Four of these hold an air cylinder together, so 6,000 are needed a year. Measured from the inner face of the rear cap, each rod screws back into an M6 hole, where it may use 11 mm because a mounting screw enters from the other side. Forward, it passes the 62 mm barrel and a 6.4 mm hole in the 23 mm thick front cap. It ends in an M6 nut that seats in that hole's 20.5 mm deep counterbore, 64.5 mm from the rear cap's face, and needs 7 mm of thread. The nut's tightening stretches the rod with about 5.4 kN, and proof pressure puts 0.47 kN on each corner. The rod's axis is 7.2 mm from the barrel's outside. It stands exposed in a press room, and the fitter should not have to look which way round it goes.

I use cold-drawn C45 wire, 5.3 mm thick, and roll an M6 thread on each end. Rolling raises the crests above the wire, so nothing is turned away, and it suits 6,000 a year. Zinc plating protects the exposed shank, which clears the barrel by 4.5 mm.

The length is 11 + 64.5 + 7 = 82.5 mm. Both threads are 11 mm long, so either end can go in first, and the front one has 4 mm to spare behind the nut's seat. At the rear, the 1.5 mm run-out begins at the cap's face and stays outside the hole. The rod is therefore set to height, with its tip 71.5 mm above the face, and held by thread locker.

At 5.4 kN the thread's 20.1 mm² carries 269 MPa, which drawn C45 takes. Chamfers of 0.5 mm start the threads.

The model, in CadQuery:

```python
"""Tie rod; z = 0 is its rear tip, and the rear cap's inner face is at z = 11."""

import cadquery as cq

BARREL_L = 62
CAP_T = 23
COUNTERBORE_L = 20.5
TIE_D = 5.3
TIE_THREAD = 6
RUN_OUT = 1.5
TIE_THREAD_L, TIE_IN_NUT, TIE_TIP = 11, 7, 0.5
TIE_HEIGHT = BARREL_L + CAP_T - COUNTERBORE_L + TIE_IN_NUT  # +-0.2 from the rear cap's face to the tip
TIE_L = TIE_THREAD_L + TIE_HEIGHT

rod = (
    cq.Workplane("XZ")
    .polyline([(0, 0), (TIE_THREAD / 2, 0), (TIE_THREAD / 2, TIE_THREAD_L), (TIE_D / 2, TIE_THREAD_L + RUN_OUT),
               (TIE_D / 2, TIE_L / 2), (0, TIE_L / 2)])
    .close()
    .revolve(360, (0, 0, 0), (0, 1, 0))
    .mirror("XY", (0, 0, TIE_L / 2), union=True)
    .faces("<Z or >Z")
    .edges()
    .chamfer(TIE_TIP)
)

result = rod
```
